In the drive's rear duct, air that slips past the heat sink cools nothing. A gap of 39.45 mm remains between the outermost fin and each side of the case. Close both gaps with one kind of part.

I measure from the inner face of the case side and from the middle of the duct's depth.
- The deck and the back lie 67.5 mm either side of the middle.
- Their folds, 1.5 mm thick, lie against the side from 47 mm outward.
- The side has two 4.1 mm holes at one height, 26 mm either side of the middle.
- On the deck, 29 mm from the side and 3 mm above those holes, stands an M6 nut 11 mm across. Its screw reaches 7.5 mm into the duct.

The 109 fins are 2.4 mm apart and, along the air's way, 220 mm long. Expect air up to 65 °C and shaking at 10 to 55 Hz. With two in each of 2,000 drives, we need 4,000 a year.

The job is to block a 39.45 mm gap on both sides of the sink with one part. A shelf of 1.5 mm galvanised steel, laser-cut and bent, does it without tooling and needs no paint.

The shelf is 134 mm deep, so it stops 0.5 mm short of the deck and the back. Toward the fins it ends in an upturned lip, 12 mm high, whose face stands 1.95 mm from the outer fin. That is narrower than the 2.4 mm between fins, but it is tight for only the lip's 12 mm, against 220 mm between the fins, so air still passes it more easily. Little air is lost, since the two slits add 3.9 mm to 108 gaps of 2.4 mm, or 1.5%. Even at twice the speed they would pass only about 3% of the air.

Toward the side, a 90 mm tab fits between the folds of deck and back, which leave 94 mm. Elsewhere the shelf ends 3 mm from the side, clear of those folds. Two blind rivets hold the tab. Their holes lie 12 mm above the shelf's underside, which keeps the shelf 8 mm below the deck's nut.

Everything is symmetrical about the middle of the duct, so the same piece, turned half round, fits the other side.

The part in CadQuery (millimetres):

```python
"""Air guide, as it lies on the right side of the case.

X counts from the middle of the case, 229 mm from the side's inner face; Y from the middle of the duct's depth toward the back; Z up from the shelf's underside.
"""

import cadquery as cq

RIVET_HOLE = 4.1
DEPTH = 300
SHEET = 1.5
CASE_X = 230.5
INNER_X = CASE_X - SHEET
INNER_BACK = DEPTH - SHEET
LAP = 22
DECK_Y = 162
DUCT_LAP_Y = (186, 276)
DUCT_Y = (DECK_Y + SHEET + 0.5, INNER_BACK - 0.5)
DUCT_MIDDLE = sum(DUCT_Y) / 2
FIN_COUNT = 109
FIN_PITCH = 3.5
GUIDE_X, GUIDE_Z, GUIDE_LIP = (FIN_COUNT - 1) / 2 * FIN_PITCH + 2.5, 340, 12  # the lip's face toward the fins, the underside's height in the case, the lip's height
GUIDE_RIVETS = [(y, GUIDE_Z + 12) for y in (205, 257)]


def flange(side, at, limits, height, t):
    """A flange on that side of a plate lying on Z = 0, its outside at `at`, with a bend of inside radius t."""
    out = 1 if side[0] == "+" else -1
    start, end = limits
    face, inside, bend, lap = (at - out * k * t for k in (0, 1, 2, 2.5))
    return (
        cq.Workplane("XZ", origin=(0, end, 0))
        .moveTo(lap, 0)
        .lineTo(bend, 0)
        .tangentArcPoint((face, 2 * t), relative=False)
        .lineTo(face, height)
        .lineTo(inside, height)
        .lineTo(inside, 2 * t)
        .tangentArcPoint((bend, t), relative=False)
        .lineTo(lap, t)
        .close()
        .extrude(end - start)
    )


def make_air_guide():
    limits = [y - DUCT_MIDDLE for y in DUCT_Y]
    x0, x1 = GUIDE_X + 2 * SHEET, INNER_X - 2 * SHEET
    plate = cq.Workplane("XY", origin=(x0, limits[0], 0)).box(
        x1 - x0, limits[1] - limits[0], SHEET, centered=False
    )
    rivets = (
        cq.Workplane("YZ", origin=(INNER_X, 0, 0))
        .pushPoints([(y - DUCT_MIDDLE, z - GUIDE_Z) for y, z in GUIDE_RIVETS])
        .circle(RIVET_HOLE / 2)
        .extrude(-SHEET)
    )
    return (
        plate
        .union(flange("-X", GUIDE_X, limits, GUIDE_LIP, SHEET))
        .union(flange("+X", INNER_X, [y - DUCT_MIDDLE for y in DUCT_LAP_Y], LAP, SHEET))
        .cut(rivets)
    )


result = make_air_guide()
```
